- Guides the plunger of a vacuum capacitor and stops it at both ends. It works in air, inside a bellows of 16.6 mm bore.
- Datum: the inner face of the end cap. Distances run inwards.
- The cap has a 12.00 mm hole through 1.5 mm. Outside it a neck with a 12.00 mm socket, 3.5 mm deep, sits on the same part.
- A 7.97 mm steel rod slides 11 mm. Fully in, it ends at 6.2 mm, and the electrode rims lie at 56.1 mm; they may wander by 0.05 mm.
- Stop one: a 9.6 mm flange on the rod's nut halts at 5.2 mm. It then travels 11 mm outwards.
- Stop two: the plunger's hub starts at 43.5 mm and halts after 11 mm.
- Either stop takes 450 N.
- Air must pass between bellows and neck.
- 3,000 a year.

Two stops and one long bore fix most of this part. Phosphor bronze runs well against the steel rod and brazes to the cap, and everything is round, so it is turned.

The sleeve ends at 43.5 - 11 = 32.5 mm, where the hub meets it. Its 8 mm bore guides 26 mm of rod at full insertion. With 0.03 mm of play the electrode rims move about 0.04 mm, inside the limit.

At 5.2 mm the bore steps out to 10 mm. The nut's flange lands on that step over 22 mm², about 20 MPa, and has a free way outwards. The outside grows from 10.4 to 12 mm there to keep a 1 mm wall.

A flange 15.5 mm across and 1.2 mm thick seats inside the cap and still clears the bellows. An 11.95 mm spigot stands 3 mm outside the cap to centre the neck. A 1.5 mm vent lies beyond the step, where the rod's sliding bore isn't cut.

CAD program (FreeCAD, mm):

```python
"""Guide. Its lower end is the stop at minimum capacitance, the step in its bore the stop at maximum.

The part stands with its lower, inner end on z = 0, and z runs outwards: the brief's datum, the cap's inner face, is at z = 32.5.
Constants named *_Z run outwards too, but from the outside of the cap at the capacitor's other end, with the rod fully in.
"""

import FreeCAD as App
import Part
from FreeCAD import Vector

BRAZE_PLAY = 0.05  # on the diameter of brazed and soldered seats
EDGE = 0.3
CERAMIC_L = 35
FIXED_CAP_H = 11.8
SHAFT_CAP_H = 17.5
SHAFT_CAP_T = 1.5
FOIL_T = 0.1
CERAMIC_Z = FIXED_CAP_H + FOIL_T
SHAFT_CAP_Z = CERAMIC_Z + CERAMIC_L + FOIL_T
NECK_Z = SHAFT_CAP_Z + SHAFT_CAP_H
PLATE_Z = 15
STROKE = 11
PLATE_T = 1.5
HUB_H = 3
ROD_D = 8
VENT_D = 1.5
GUIDE_VENT_H = 30
BELLOWS_Z = PLATE_Z + PLATE_T
GUIDE_D, GUIDE_FLANGE_D, GUIDE_FLANGE_T = 10.4, 15.5, 1.2
GUIDE_HEAD_D, GUIDE_HEAD_H, STOP_SINK = 12, 5.5, 4
GUIDE_SPIGOT_D, GUIDE_SPIGOT_H = 12, 3
GUIDE_Z = BELLOWS_Z + HUB_H + STROKE
FLANGE_Z = NECK_Z - SHAFT_CAP_T - GUIDE_FLANGE_T
STOP_Z = FLANGE_Z - STOP_SINK
GUIDE_L = NECK_Z + GUIDE_SPIGOT_H - GUIDE_Z
NECK_BORE = 10

stop, spigot_d = STOP_Z - GUIDE_Z, GUIDE_SPIGOT_D - BRAZE_PLAY
flange = stop + STOP_SINK

# Half section as (radius, height): up the bore, down the outside
section = [
    (ROD_D / 2 + EDGE, 0),
    (ROD_D / 2, EDGE),
    (ROD_D / 2, stop),
    (NECK_BORE / 2, stop),
    (NECK_BORE / 2, GUIDE_L - EDGE),
    (NECK_BORE / 2 + EDGE, GUIDE_L),
    (spigot_d / 2 - EDGE, GUIDE_L),
    (spigot_d / 2, GUIDE_L - EDGE),
    (spigot_d / 2, flange + GUIDE_FLANGE_T),
    (GUIDE_FLANGE_D / 2, flange + GUIDE_FLANGE_T),
    (GUIDE_FLANGE_D / 2, flange),
    (GUIDE_HEAD_D / 2, flange),
    (GUIDE_HEAD_D / 2, flange - GUIDE_HEAD_H),
    (GUIDE_D / 2, flange - GUIDE_HEAD_H),
    (GUIDE_D / 2, EDGE),
    (GUIDE_D / 2 - EDGE, 0),
]
points = [Vector(r, 0, z) for r, z in section]
profile = Part.Face(Part.makePolygon(points + points[:1]))
guide = profile.revolve(Vector(0, 0, 0), Vector(0, 0, 1), 360)

vent = Part.makeCylinder(VENT_D / 2, GUIDE_HEAD_D, Vector(0, 0, GUIDE_VENT_H), Vector(0, 1, 0))

result = guide.cut(vent)
Part.show(result)
```
